A robot torso on a post stands free on lab floors that can't be drilled. This part is its foot; 100 are needed a year.

Datum: the post's axis at floor level.
- The post, a steel tube 100 mm across with a 3 mm wall, is welded upright on the middle. Four ribs, 10 mm thick, are welded on at 45° to the sides and reach 172 mm from the axis.
- Without this part the robot weighs 30 kg. Of that, 14 kg are arms, whose centre can swing 350 mm off the axis in any direction.
- The hands carry another 10 kg, whose common centre lies up to 770 mm off the axis.
- It must not tip at rest.
- Floor space is 700 mm square, and this part may weigh 30 kg.
- A harness is pulled up the post from below, and the post's inside must drain when the welded stand is coated.
- People walk past it indoors and may push the head with 100 N, 1.4 m above the floor. It must not tip then either.

Weight low down is useful here, so I take 15 mm S235: it welds to the post, and a laser cuts any outline without tooling.

A full 600 mm square would weigh 42 kg. I cut the sides in to 198 mm from the axis with arcs and leave four blunt lobes. That gives about 25 kg, still spans 600 mm, and reaches 400 mm on the diagonals, under the ribs.

The worst direction is across a side, with the edge 300 mm out. Plate and fixed masses hold with 41 kg × 9.81 × 0.30 m = 121 N m. The loads pull with 98 N × 0.47 m = 46 N m and the arms with 137 N × 0.05 m = 7 N m, so at rest these alone give a factor of two.

The push on the head is another matter. It adds 100 N × 1.4 m = 140 N m, which makes 193 N m against 121, so on the plate alone the robot would tip over. Each lobe therefore has two M8 threads on its diagonal, 210 and 340 mm from the axis, for a steel weight of 190 × 75 × 70 mm that lies lengthwise from 180 to 370 mm, 8 mm clear of the rib. The four weights add 31 kg, and 72 kg × 9.81 × 0.30 m = 212 N m then holds, with a tenth to spare.

The weights are pieces of their own, which I ask of the stand's designer. Their M8 × 70 screws bear on seats sunk 12 mm into the top, so they reach 12 mm into the plate and end 3 mm above the floor. The threads are plugged while the stand is coated. With the weights the whole robot comes to 86 kg, and it must not stand free until they are on.

An 84 mm bore inside the post's 94 mm lets the harness in and the pretreatment bath out, and leaves a seat for the tube. The lobes' corners are rounded to 28 mm, and the top edge is broken by 0.5 mm for ankles and paint.

CAD program (FreeCAD, mm):

```python
"""Base plate."""

import FreeCAD as App
import Part
from FreeCAD import Vector

LOBE_TIP, BASE_T, BASE_WAIST, LOBE_CORNER, LOBE_R = 311, 15, 198, 256, 28  # the rounded lobes span 600
BASE_EDGE = 0.5  # the top edge is broken
BASE_BORE = 84  # under the post, to drain it for coating and to pull the harness in
WEIGHT_THREAD, WEIGHT_THREAD_R = 8, (210, 340)  # M8, on each lobe's diagonal, for a steel weight that keeps the robot from tipping


def spaced(count, first=0):
    return [first + k * 360 / count for k in range(count)]


def turned(x, y, angle):
    return App.Rotation(Vector(0, 0, 1), angle).multVec(Vector(x, y, 0))


plan = []
for angle in spaced(4):
    start, waist, end, tip = (turned(x, y, angle) for x, y in ((-LOBE_CORNER, -LOBE_TIP), (0, -BASE_WAIST), (LOBE_CORNER, -LOBE_TIP), (LOBE_TIP, -LOBE_CORNER)))
    plan.append(Part.Arc(start, waist, end).toShape())
    plan.append(Part.LineSegment(end, tip).toShape())
plate = Part.Face(Part.Wire(plan)).extrude(Vector(0, 0, BASE_T))

upright = [e for e in plate.Edges if abs(e.CenterOfMass.z - BASE_T / 2) < 0.01]
plate = plate.makeFillet(LOBE_R, upright)
top = [e for e in plate.Edges if abs(e.CenterOfMass.z - BASE_T) < 0.01]
plate = plate.makeChamfer(BASE_EDGE, top)

holes = [Part.makeCylinder(BASE_BORE / 2, BASE_T + 2, Vector(0, 0, -1))]
for r in WEIGHT_THREAD_R:
    for angle in spaced(4, 45):
        holes.append(Part.makeCylinder(WEIGHT_THREAD / 2, BASE_T + 2, turned(r, 0, angle) - Vector(0, 0, 1)))
plate = plate.cut(holes)

result = plate
Part.show(result)
```
